One moulding, 200,000 a year and without slides, must carry a cat toy's drive. Heights are from the floor, y rearward from the swivel. At the origin runs a 1.5 mm shaft whose 2.6 mm collar has its underside at 17.9; its gear starts at 18.7. A thrust washer below tops out at 15.9, over a 23.6 mm turret cap at 14.0. A fixed 1 mm gear pin at y = 7.2 starts at 16.5. The 7 x 16.5 mm motor lies along y at height 23, front face at y = 14.9. Underneath hangs a soft 21 x 15 x 5 mm cell, centred at y = 21.9, its 0.5 mm pad against height 17.3. Base posts end at 17.3: screwed at (±10, 10.8), plain at (±14.1, 27.3). The circuit board's top is at 10.4, its front edge at y = 13.4. It sits on pegs at (±7.8, 16), where it needs holding down, and has a screw at (5.8, 32) with its head up to 11.8. Beside the cell, 3.8 mm bosses of the toy's shell come down at (±14.1, 22). A lid with 1.5 mm holes at (±9.3, 4) and (±9.3, 27) closes it. A foot puts 91 N through to the cap.

All of this hangs on one level, so I build a 1.2 mm ABS deck from 17.3 to 18.5. It rests on the four posts, with 1.9 mm screw holes at the front pair.

The shaft runs in a 1.6 mm bore in a boss that ends on the washer at 15.9. Its collar turns in a 3.8 mm well that holds grease, 0.125 mm above the seat. The gear pin stands in a blind 1.02 mm seat, 2 mm deep.

Under a foot, the washer alone would load the deck's middle. A ring of 9.2 mm radius ends 0.5 mm above the cap and lands on it when the deck gives. Spokes tie it to the boss. Its face carries 91 N / 69 mm² = 1.3 MPa if it lands evenly.

Walls below the deck surround the cell with about 0.2 mm of room, and two feet reach down to the board. Above, two open cradles take the motor, and four 1.4 mm pegs locate the lid. All of it draws up or down.

The model, in CadQuery:

```python
"""Gear case."""

import math
import cadquery as cq

WALL = 1.2
DRAFT = 1
PASS_D = 1.9
SPUR_MODULE = 0.4
IDLER_TEETH = 8
SPUR_TEETH = 28
IDLER_Y = SPUR_MODULE * (IDLER_TEETH + SPUR_TEETH) / 2
SHAFT_D = 1.5
SNUG = 0.02
FIT = 0.1
END_FLOAT = 0.25  # the shaft has half of it each way
GEAR_PIN = (1, 10)  # captive between blind seats in the gear case and its lid
DRUM_T = 1
DRUM_Z = 13
CAP_D = 23.6
CAP_Z = DRUM_Z + DRUM_T
DRIVE_HUB_Z = 10.7
SLEEVE_Z = (DRIVE_HUB_Z + END_FLOAT / 2, 15.6)
THRUST_WASHER = (1.7, 4, 0.3)  # ISO 7089 M1.6
STOP_R, STOP_Z = 9.2, CAP_Z + 0.5  # a ring that the cap meets only when the toy is trodden on
DECK_Z = 17.3
DECK_TOP = DECK_Z + WALL
SHAFT_BOSS_D, SHAFT_BOSS_Z = 4.4, SLEEVE_Z[1] + THRUST_WASHER[2]  # the shaft's lower bearing
COLLAR_Z = 17.9
COLLAR_WELL_D = 3.8
COLLAR_SEAT_Z = COLLAR_Z - END_FLOAT / 2  # the well's floor
LID_W = 15.8
CASE_REAR = 32.9
LID_NOSE_R = 7.4
LID_SHOULDERS, LID_TAIL_W = (14.4, 29.6), 11
FLANGE_W, FLANGE_FRONT, FLANGE_REAR = 22.4, -1.1, 30.9
CASE_SCREWS = [(10, 10.8), (-10, 10.8)]
CASE_RESTS = [(14.1, 27.3), (-14.1, 27.3)]
CASE_PEGS, PEG_D = [(9.3, 4), (-9.3, 4), (9.3, 27), (-9.3, 27)], 1.4
MOTOR_D = 7
MOTOR_L = 16.5
MOTOR_Y = 14.9
MOTOR_Z = 23
MOTOR_HUB_D = 3.6
GEAR_PIN_Z = 16.5
CRADLES = [(MOTOR_Y - 1.2, MOTOR_Y + 1.4), (MOTOR_Y + 13, MOTOR_Y + 14.3)]
CELL, CELL_Y, PAD_T, POCKET_T = (21, 15, 5), 21.9, 0.5, 1.1
CELL_Z = DECK_Z - PAD_T - CELL[2]
BOARD = (20, 26, 0.8)
BOARD_Z = 9.6
BOARD_TOP = BOARD_Z + BOARD[2]
BOARD_PEGS = [(7.8, 16), (-7.8, 16)]
BOARD_SCREW = (5.8, 32)


def block(x0, x1, y0, y1, z0, z1):
    return cq.Workplane(origin=(x0, y0, z0)).box(x1 - x0, y1 - y0, z1 - z0, centered=False)


def post(at, d, z0, z1, draft=DRAFT):
    """A round boss or core pin, d across at its tip z1, that widens toward its root z0."""
    length = abs(z1 - z0)
    root, way = cq.Vector(*at, z0), cq.Vector(0, 0, z1 - z0)
    if draft:
        solid = cq.Solid.makeCone(d / 2 + length * math.tan(math.radians(draft)), d / 2, length, root, way)
    else:
        solid = cq.Solid.makeCylinder(d / 2, length, root, way)
    return cq.Workplane(obj=solid)


def rib(x0, x1, y0, y1, z0, z1, draft=DRAFT / 2):
    """A rib of that plan at its tip z1, that widens toward its root z0."""
    grow = abs(z1 - z0) * math.tan(math.radians(draft))
    width, depth = abs(x1 - x0), abs(y1 - y0)
    return (
        cq.Workplane(origin=((x0 + x1) / 2, (y0 + y1) / 2, z0))
        .rect(width + 2 * grow, depth + 2 * grow)
        .workplane(offset=z1 - z0)
        .rect(width, depth)
        .loft(ruled=True)
    )


def lead_in(at, d, z, way):
    """The chamfer at the mouth of a bore that runs from z in that direction along the upright."""
    return cq.Workplane(obj=cq.Solid.makeCone(d / 2 + 0.3, d / 2 - 0.1, 0.4, cq.Vector(*at, z), cq.Vector(0, 0, way)))


def lid_plan(z, inset, nose=LID_NOSE_R):
    """Round over the spur gear, widening to the motor, and narrow again behind it."""
    r, half, tail, rear = nose - inset, LID_W / 2 - inset, LID_TAIL_W / 2 - inset / 2, CASE_REAR - inset
    lean = math.atan2(half - r, LID_SHOULDERS[0])
    side = [(r * math.cos(lean), -r * math.sin(lean)), (half, LID_SHOULDERS[0]), (half, LID_SHOULDERS[1] - inset / 3), (tail, rear)]
    corners = side + [(-x, y) for x, y in side[::-1]]
    return (
        cq.Workplane(origin=(0, 0, z))
        .moveTo(*corners[-1])
        .threePointArc((0, -r), corners[0])
        .polyline(corners[1:], includeCurrent=True)
        .close()
    )


def flange(z):
    plate = (
        cq.Workplane(origin=(0, (FLANGE_FRONT + FLANGE_REAR) / 2, z))
        .box(FLANGE_W, FLANGE_REAR - FLANGE_FRONT, WALL, centered=(True, True, False))
        .edges("|Z")
        .fillet(1.5)
    )
    ears = cq.Workplane(origin=(0, 0, z)).pushPoints(CASE_SCREWS).circle(2.3).extrude(WALL)
    return lid_plan(z, -0.3).extrude(WALL).union(plate).union(ears)


def motor_room():
    """The motor's can in its cradles, and the room for its pinion."""
    front = cq.Workplane("XZ", origin=(0, MOTOR_Y, MOTOR_Z))
    can = front.circle((MOTOR_D + 0.04) / 2).extrude(-MOTOR_L)
    pinion = cq.Workplane("XZ", origin=(0, MOTOR_Y, MOTOR_Z)).circle((MOTOR_HUB_D + 0.8) / 2).extrude(2)
    return can.union(pinion)


cell_front, cell_rear, cell_side = CELL_Y - CELL[1] / 2 - 0.2, CELL_Y + CELL[1] / 2 + 0.2, CELL[0] / 2 + 0.2
web_z, pocket_z = DECK_Z - WALL, CELL_Z + 1.5
rest_x, rest_y = CASE_RESTS[0]

case = (
    flange(DECK_Z)
    .union(block(-cell_side - POCKET_T - 0.1, cell_side + POCKET_T + 0.1, CASE_SCREWS[0][1], cell_rear + 0.1, DECK_Z, DECK_TOP))
    .union(block(-rest_x - 0.8, rest_x + 0.8, rest_y - 2.5, rest_y + 1.5, DECK_Z, DECK_TOP))
)

# stop ring over the turret with its spokes and the web inside its front half, bearing of the shaft, seat of the gear pin
case = case.union(post((0, 0), 2 * STOP_R + WALL, DECK_Z, STOP_Z).cut(post((0, 0), 2 * STOP_R - WALL - 0.1, STOP_Z, DECK_Z)))
for turn in (0, *range(90, 271, 45)):
    case = case.union(rib(-WALL / 2, WALL / 2, 0, STOP_R, DECK_Z, web_z).rotate((0, 0, 0), (0, 0, 1), turn))
web = (
    cq.Workplane(origin=(0, 0, web_z))
    .circle(STOP_R)
    .circle(LID_NOSE_R - 1)
    .extrude(WALL)
    .intersect(block(-CAP_D, CAP_D, -CAP_D, FLANGE_FRONT + WALL, CAP_Z, DECK_Z))
)
case = (
    case.union(web)
    .union(post((0, 0), SHAFT_BOSS_D, DECK_Z, SHAFT_BOSS_Z))
    .union(post((0, IDLER_Y), 3.2, DECK_Z, GEAR_PIN_Z - 1))
)

# pocket of the cell: its end walls keep the shell's bosses off the pouch, and its two feet hold the board on its pegs
case = (
    case.union(rib(-cell_side - POCKET_T / 2, cell_side + POCKET_T / 2, cell_front - WALL, cell_front, DECK_Z, pocket_z))
    .union(rib(-6, 6, cell_rear, cell_rear + WALL, DECK_Z, pocket_z + 1))
    .union(rib(BOARD_SCREW[0] - 2.5, BOARD_SCREW[0] + 2.5, cell_rear + 0.05, cell_rear + WALL, DECK_Z, CELL_Z + 0.1))  # guards the pouch from the screw's head
)
for side in (1, -1):
    case = case.union(rib(side * cell_side, side * (cell_side + POCKET_T), cell_front - 0.8, cell_rear, DECK_Z, CELL_Z))
    case = case.union(
        rib(side * (BOARD_PEGS[0][0] - 3), side * (BOARD_PEGS[0][0] + 1), cell_front - WALL + 0.03, cell_front - 0.03, pocket_z + 0.5, BOARD_TOP)
    )

for y0, y1 in CRADLES:
    case = case.union(rib(-MOTOR_D / 2 - 1.3, MOTOR_D / 2 + 1.3, y0, y1, DECK_TOP, MOTOR_Z - 0.1))
case = case.cut(motor_room())

for at in CASE_PEGS:
    case = case.union(post(at, PEG_D, DECK_TOP, DECK_TOP + WALL + 0.3, 0).faces(">Z").chamfer(0.3))

case = (
    case.cut(post((0, 0), COLLAR_WELL_D, DECK_TOP, COLLAR_SEAT_Z))
    .cut(post((0, 0), SHAFT_D + FIT, SHAFT_BOSS_Z, COLLAR_SEAT_Z, 0))
    .cut(lead_in((0, 0), SHAFT_D - FIT, COLLAR_SEAT_Z, -1))
    .cut(post((0, IDLER_Y), GEAR_PIN[0] + SNUG, DECK_TOP, GEAR_PIN_Z, 0))
    .cut(lead_in((0, IDLER_Y), GEAR_PIN[0] - 0.3, DECK_TOP, -1))
    .cut(cq.Workplane(origin=(0, 0, DECK_Z)).pushPoints(CASE_SCREWS).circle(PASS_D / 2).extrude(WALL))
)

result = case
```
